A navigation scanner on top of a driverless truck looks all round through a window 76 mm in diameter. It needs a guard above it against knocks and things that drop.

- Two posts carry the guard. They are 10 mm in diameter, tapped M4 at the top, 66 mm apart, and stand 97 mm behind the scanner's axis.
- The scanner's top is 15 mm below the post tops.
- No further support may stand in the scanner's view.
- A push of 100 N at the front edge must neither bend the guard for good nor bring it down onto the scanner.
- The guard is the truck's highest point, so nothing should stick up from it.
- 150 are built a year.

With both posts behind the scanner, the guard is a cantilever. It has to reach past the window's front, 135 mm from the posts, and it ends at 148 mm.

A flat plate of S355, 162 x 110 x 3 mm, is enough. At the post line, where the countersinks leave 92 mm of width, 100 N makes 100 x 148 / 138 = 107 MPa, far below yield. The plate's own bending lowers the front edge by about 2 mm of the 15 mm available. The 110 mm width covers the 76 mm window with 17 mm to spare on each side.

Laser cutting gives the outline with 8 mm corners, which are kinder to hands, and the two holes. These are countersunk 2.2 mm deep for M4 screws, so the heads lie flush and the top stays smooth. Powder coating finishes it.

The part in CadQuery (millimetres):

```python
"""Lidar roof. +x is forward; x = 0 lies 78 mm behind the posts, so the scanner's axis is at x = 175. z = 0 is the underside, on the post tops."""

import cadquery as cq

POST_X = 78
POST_Y = 33
ROOF_X = (64, 226)
ROOF_HALF = 55
ROOF_T = 3
CLEAR = {3: 3.4, 4: 4.5, 5: 5.5, 6: 6.6, 8: 9, 10: 11}
SIDES = (-1, 1)


result = (
    cq.Workplane("XY")
    .center(sum(ROOF_X) / 2, 0)
    .rect(ROOF_X[1] - ROOF_X[0], 2 * ROOF_HALF)
    .extrude(ROOF_T)
    .edges("|Z")
    .fillet(8)
    .faces(">Z")
    .workplane(origin=(0, 0, 0))
    .pushPoints([(POST_X, s * POST_Y) for s in SIDES])
    .cskHole(CLEAR[4], 2 * 1.12 * 4, 90)
)
```
